Two motors of a spraying drone hang upside down under its long arms, and each needs a carrier, 200 a year. With the motor's axis as datum and x outward along the arm, three tube clamps offer flat undersides 58 mm wide and 8 mm long at x -133, -50 and 34, each with M4 through bolts 24 mm either side of the arm. The motor bolts on by four M4 screws on a 30 mm circle and pushes up with 90 N at full thrust. Its speed controller, 56 x 36 mm, hangs at x -92 on two M3 screws 28 mm apart, with a guard on two M3 posts 68 mm apart. It flies in spray mist.

The clamps already give three flat seats in one plane, so the carrier can be a plain plate, laser cut, tumbled and anodised.

The motor sits between two clamps 84 mm apart. Its 90 N bends the plate with 90 x 50 x 34 / 84 = 1,820 N mm. The plate is 3 mm thick and 62 mm wide; less two screw holes, its section modulus is about 80 mm³, so the stress is 23 MPa. Thrust presses the plate against the clamps, so the bolts carry little more than the weight at rest and the motor's torque.

The plate is 179 mm long, 6 mm past the outer clamps' centres, with 5 mm corners. The third clamp supports the end that carries the speed controller. There the sides are cut in to leave a waist 38 mm wide, just over the controller's own width.

Holes are 4.5 mm for M4 and 3.4 mm for M3, all on the same cut.

CAD program (CadQuery, mm):

```python
"""Under plate."""

import math
import cadquery as cq

UNDER_R = 548
CLEAR = {2.5: 2.9, 3: 3.4, 4: 4.5, 5: 5.5}  # clearance holes, ISO 273 medium
CLAMP_W = 60
CLAMP_BOLT_Y = 24
ESC_SCREW_X = 14
UNDER_CLAMPS_R = (415, 498, 582)
UNDER_PLATE_T = 3
UNDER_ESC_R = 456
GUARD_POST_X = 34
MOTOR_PCD = 30


def polar(r, angle, across=0):
    """The point r along the heading angle and across to its left."""
    c, s = math.cos(math.radians(angle)), math.sin(math.radians(angle))
    return r * c - across * s, r * s + across * c


MOTOR_HOLES = [polar(MOTOR_PCD / 2, a) for a in (45, 135, 225, 315)]


def make_under_plate():
    """Hangs under a long arm with the inverted motor at its origin."""
    clamps = [r - UNDER_R for r in UNDER_CLAMPS_R]
    esc = UNDER_ESC_R - UNDER_R
    bolts = [(x, j * CLAMP_BOLT_Y) for x in clamps for j in (-1, 1)]
    small = [(esc + j * x, 0) for x in (ESC_SCREW_X, GUARD_POST_X) for j in (-1, 1)]
    return (
        cq.Workplane("XY")
        .center((clamps[0] + clamps[-1]) / 2, 0)
        .rect(clamps[-1] - clamps[0] + 12, CLAMP_W + 2)
        .extrude(UNDER_PLATE_T)
        .edges("|Z")
        .fillet(5)
        .faces(">Z")
        .workplane(origin=(0, 0, 0))
        .pushPoints([(esc, j * (CLAMP_W / 2 + 1)) for j in (-1, 1)])
        .slot2D(66, 24)
        .cutThruAll()
        .faces(">Z")
        .workplane(origin=(0, 0, 0))
        .pushPoints(bolts + MOTOR_HOLES)
        .hole(CLEAR[4])
        .faces(">Z")
        .workplane(origin=(0, 0, 0))
        .pushPoints(small)
        .hole(CLEAR[3])
    )


result = make_under_plate()
```
